The rod of a linear actuator carries 150 N, 450 N in a jam, pushing and pulling, out in dust and splashes; 20,000 a year. From the shoulder of the plastic nut at its rear end, it takes a 17.2 mm pilot 6 mm long, an M17x1 thread reaching 18 mm in, and two 2 mm lock pins at 3.5 mm; at 364 mm a 6 mm clevis pin crosses it, parallel to the lock pins, with a fork's base 15 mm further on. A bonded plug, 16.44 mm across and 19 mm long with a 1 mm tapered head, closes the front. The rod slides in a 20.2 mm guide and an O-ring of 20 x 1.5 mm in a 22.6 mm groove, which is fitted over its front end, while a 15.7 mm guide runs inside it.

Drawn tube of 20 x 2 mm already has the bore for the inner guide and a round outside for the seal, so only the ends are machined; anodising hardens the running face.

At the rear, a 17.25 mm pilot bore leaves a 1.4 mm wall. Less the pin holes that is 75 mm², or 6 MPa at 450 N. The M17x1 thread follows to 21 mm.

The rod is 373 mm long, 9 mm past the clevis pin. The 6.4 mm eye then keeps 5.8 mm of wall to the end, and a 450 N pull shears four faces of 5.8 x 1.75 mm at 11 MPa. The eye is countersunk to 8 mm, so its edges do not cut the ring.

The last millimetre tapers at 20 degrees to 19.27 mm, less than the 19.6 mm to which the ring would close in its groove. The ring therefore meets the cone, not an edge. An R2 blend leads onto the running face.

CAD program (CadQuery, mm):

```python
"""Rod."""

import math
import cadquery as cq

HOLE_DISTANCE = 425
PIN_HOLE_D = 6.4  # both mounting holes, for 6 mm clevis pins
PIN_HOLE_MOUTH = 8
OVERTRAVEL = 4.5  # from each end of the stroke to its hard stop; the unloaded motor coasts 3
LEAD_IN = 0.3
COVER_AT = 13.5
COVER_DEPTH = 13.6
GASKET_GAP = 0.4
PLATE_AT = COVER_AT + COVER_DEPTH + GASKET_GAP
PLATE_T = 5
PLATE_FRONT_AT = PLATE_AT + PLATE_T
COLLAR_L = 9
SEAL_LEAD_ANGLE = 20
ROD_D = 20
ROD_TIP = 10
ROD_LEAD_L, ROD_LEAD_R = 1, 2  # the seal's lead-in on the rod's end, to ISO 3601-2, and its blend into the running face
ROD_BORE = 16
ROD_THREAD_D = 17
ROD_THREAD_L = 21
ROD_SEAT_D, ROD_SEAT_L = 17.25, 6.5  # the nut's pilot takes the rod's bending off the thread
LOCK_PIN_D = 2
LOCK_PIN_Z = 3.5
PLUG_SEAT_D, PLUG_L, PLUG_HEAD = 16.5, 19, 1
NUT_AT = PLATE_FRONT_AT + COLLAR_L + OVERTRAVEL
NUT_BLOCK_L = 15
ROD_AT = NUT_AT + NUT_BLOCK_L
ROD_HOLE_Z = HOLE_DISTANCE - ROD_AT
ROD_L = ROD_HOLE_Z + ROD_TIP - PLUG_HEAD


def slope(angle):
    return math.tan(math.radians(angle))


def turned(*profile):
    """A solid of revolution about z through the points (radius, z)."""
    return cq.Workplane("XZ").polyline(profile).close().revolve(360, (0, 0, 0), (0, 1, 0))


def pin_hole(half):
    """A mounting hole along z, countersunk at both ends of its length 2 x half."""
    sink = (PIN_HOLE_MOUTH - PIN_HOLE_D) / 2
    side = [(PIN_HOLE_MOUTH / 2 + 1, half + 1), (PIN_HOLE_D / 2, half - sink)]
    return turned((0, half + 1), *side, *[(r, -z) for r, z in side[::-1]], (0, -half - 1))


ROD_END_D = ROD_D - 2 * ROD_LEAD_L * slope(SEAL_LEAD_ANGLE)  # under the squeezed seal's bore, so that the ring clears the plug's seam

outside, inside, seat, thread, pilot = ROD_D / 2, ROD_BORE / 2, PLUG_SEAT_D / 2, ROD_THREAD_D / 2, ROD_SEAT_D / 2
rear = [(inside, ROD_THREAD_L), (thread, ROD_THREAD_L), (thread, ROD_SEAT_L), (pilot, ROD_SEAT_L), (pilot, 0.2), (pilot + 0.2, 0), (outside - LEAD_IN, 0), (outside, LEAD_IN)]
front = [(outside, ROD_L - ROD_LEAD_L), (ROD_END_D / 2, ROD_L), (seat + LEAD_IN, ROD_L), (seat, ROD_L - LEAD_IN), (seat, ROD_L - PLUG_L - 1), (inside, ROD_L - PLUG_L - 1)]
rod = (
    turned(*rear, *front)
    .edges(cq.selectors.RadiusNthSelector(-1))
    .edges(">Z")
    .fillet(ROD_LEAD_R)
)
rod = rod.cut(pin_hole(outside).rotate((0, 0, 0), (1, 0, 0), 90).translate((0, 0, ROD_HOLE_Z)))
lock_pin_hole = cq.Workplane("XZ", origin=(0, 0, LOCK_PIN_Z)).circle(LOCK_PIN_D / 2).extrude(ROD_D, both=True)
rod = rod.cut(lock_pin_hole)

result = rod
```
